Four of these uprights carry the control box of an overhead farm robot above its hoist; 80 are needed a year. They stand on two 40 mm wide steel deck tubes, at ±300 mm along and ±378 mm across from the trolley's centre, and carry two 40 mm wide steel beams whose undersides lie 470 mm above the deck tubes. The box weighs about 70 kg, with its centre of gravity 150 mm above the uprights' tops, and a run into the end stops can brake it at 16 m/s². A sheet hood lies against their outer sides, 398 mm from the centre, and is held to each by two M6 screws, 52 and 402 mm above the foot. A support plate of the travel drive crosses two of the four, 193 mm above the foot, and loads them with up to 0.5 kN along their length. The hood keeps off most rain.

The blow sets the section: 70 kg × 16 m/s² = 1.12 kN, or 280 N on each post. If each stood as a lone cantilever, the moment at the foot would be 280 N × 0.62 m = 174 N·m. A 40 x 40 x 2 mm tube with rounded corners has a section modulus of about 3540 mm³, so it sees 49 MPa there. The lower screw hole, 52 mm up, leaves about 3000 mm³ for a blow across the trolley: 280 N × 0.568 m = 159 N·m gives 53 MPa, against 235 for S235.

The 40 mm width matches the tubes above and below, so the welds run along flush faces. The post is sawn square to 470 mm and needs no end plates.

The hood's screws need threads that a 2 mm wall cannot give. Two 9 mm holes in the outer wall take M6 blind nuts, set from outside. The inner wall stays whole.

CAD program (CadQuery, mm):

```python
"""Tower post. Its origin lies at mid-length, 235 above the foot; +y points out to the hood."""

import cadquery as cq

BOTH = (-1, 1)
RIVET_HOLE = 9
DECK_Z = 2430
TOWER = 40
TOWER_X = 300
HOOD_Z = 2432
HOOD_SCREWS = [(s * TOWER_X, z) for s in BOTH for z in (90, 440)]
BOX_Z = 2980


def box_tube(w, h, wall, length):
    """Hollow section along z, centred on the origin."""
    bore = cq.Workplane("XY").box(w - 2 * wall, h - 2 * wall, length).edges("|Z").fillet(wall / 2)
    return cq.Workplane("XY").box(w, h, length).edges("|Z").fillet(1.5 * wall).cut(bore)


length = BOX_Z - DECK_Z - 2 * TOWER
middle = (BOX_Z + DECK_Z) / 2
rivet_holes = (
    cq.Workplane("XZ", origin=(0, TOWER / 2, 0))
    .pushPoints([(0, HOOD_Z + z - middle) for x, z in HOOD_SCREWS if x > 0])
    .circle(RIVET_HOLE / 2)
    .extrude(5, both=True)
)
post = box_tube(TOWER, TOWER, 2, length).cut(rivet_holes)

result = post
```
